- Rear housing of a moving-coil panel meter; 200 a year, with no money for a mould.
- Datum: centre of the front plate's 68 mm hole, on the plate's front face; x right, y up, z forward, mm.
- Front plate: M3 studs from the case pass through it at (±28.6, ±28.6).
- Bezel: fits around the case, 91 x 71 inside, centred on (0, 2). Screws of 2.2 enter it from behind at (±38, -21.5). Its 4.4 bosses reach the plate at (±32, 36.7).
- Movement: two ears, undersides at z -0.6, take 2.2 mm screws at (±14.5, -16.5). It reaches back to z -22.4.
- Dial: cemented, back at z 2.1, 90 wide, y -5 to 37.
- Terminals: M5 bolts at (±19, 3.5), hexagon heads 8 across flats inside, each on a solder tag, nuts tightened from behind. They must be insulated.
- Their leads need a tie point behind.
- Room: below the barrel a circuit board stands at z -11.6 to -10, cut out round it to the same 68 mm. Another lies flat, its top at y -38.6, and starts at z -35.

With no mould, the case is laser-sintered in PA12, then tumbled and dyed. The nylon also insulates the terminals. Printing asks for even walls, mostly 1.5 mm here, and every hollow is open so the powder can leave.

A 90.4 x 70.4 mm flange sits in the bezel with 0.3 mm to spare. Behind it a 66 mm barrel passes the plate's hole with 1 mm all round. The barrel is 29.5 mm deep, so its floor lies 5.6 mm behind the movement, for wiring.

Two 6 mm towers rise from the floor to z -0.6 and carry the movement's ears. Their 1.75 mm pilot holes take the screws directly. Pads on the flange lift the dial to its height.

Each terminal's head lies between two cheeks 8.3 mm apart, so it can't turn while the nut behind is tightened. The studs' 3.6 mm knurls press into 3.1 mm holes. A bridge on the barrel's back takes the cable tie.

The part in CadQuery (millimetres):

```python
"""Meter case. The origin lies on the front plate's front face, 4.5 mm below the centre of its 68 mm hole."""

import cadquery as cq

METER_W = 94
METER_H = 74
METER_Y = 6.5
WALL = 1.5
WINDOW_Y = 21.6
BARREL = 66
BARREL_L = 29.5
BARREL_Y = 4.5
STUD_SQUARE = 57.2
STUDS = [(x * STUD_SQUARE / 2, BARREL_Y + y * STUD_SQUARE / 2) for y in (-1, 1) for x in (-1, 1)]
BEZEL_SCREWS, TERMINALS, PILOT = [(-38, -17), (38, -17)], [(-19, 8), (19, 8)], 1.75
TOP_SCREWS = [(-32, 41.2), (32, 41.2)]
BOSS = 4.4
TERMINAL_SEAT = 2 * WALL - BARREL_L
LEAD_BRIDGE, BRIDGE_H = (14, -6), 3.5
PIVOT_Y = -12
DIAL_Z = 2.1
MAGNET_Z = -5.6
MAGNET_L = 10
EAR_X = 14.5


def rod(d, low, high, at):
    return cq.Workplane("XY", origin=(0, 0, low)).pushPoints(at).circle(d / 2).extrude(high - low)


def block(w, h, low, high, at):
    return cq.Workplane("XY", origin=(0, 0, low)).pushPoints(at).rect(w, h).extrude(high - low)


towers, seat, floor = [(-EAR_X, PIVOT_Y), (EAR_X, PIVOT_Y)], MAGNET_Z + MAGNET_L / 2, WALL - BARREL_L
case = (
    block(METER_W - 2 * WALL - 0.6, METER_H - 2 * WALL - 0.6, 0, WALL, [(0, METER_Y)])
    .union(block(4, 34, WALL, DIAL_Z, [(-39, WINDOW_Y), (39, WINDOW_Y)]))
    .union(rod(BARREL, -BARREL_L, 0, [(0, BARREL_Y)]))
    .cut(rod(BARREL - 2 * WALL, floor, WALL, [(0, BARREL_Y)]))
    .union(rod(6, floor, seat, towers))
    .cut(rod(PILOT, seat - 6, seat, towers))
    .cut(rod(3.1, 0, WALL, STUDS))
    .cut(rod(2.4, 0, WALL, BEZEL_SCREWS))
    .cut(rod(BOSS + 0.8, 0, WALL, TOP_SCREWS))
    .union(block(12.3, 11, floor, TERMINAL_SEAT + 4, TERMINALS))  # two cheeks keep each terminal's head and tag from turning
    .cut(block(8.3, 11, TERMINAL_SEAT, TERMINAL_SEAT + 4, TERMINALS))
    .cut(rod(5.2, -BARREL_L, TERMINAL_SEAT, TERMINALS))
    .union(block(4 + 2 * WALL, 4, -BARREL_L - BRIDGE_H, -BARREL_L, [LEAD_BRIDGE]))  # the meter's leads are tied to this bridge
    .cut(block(4, 4, WALL - BARREL_L - BRIDGE_H, -BARREL_L, [LEAD_BRIDGE]))
)

result = case
```
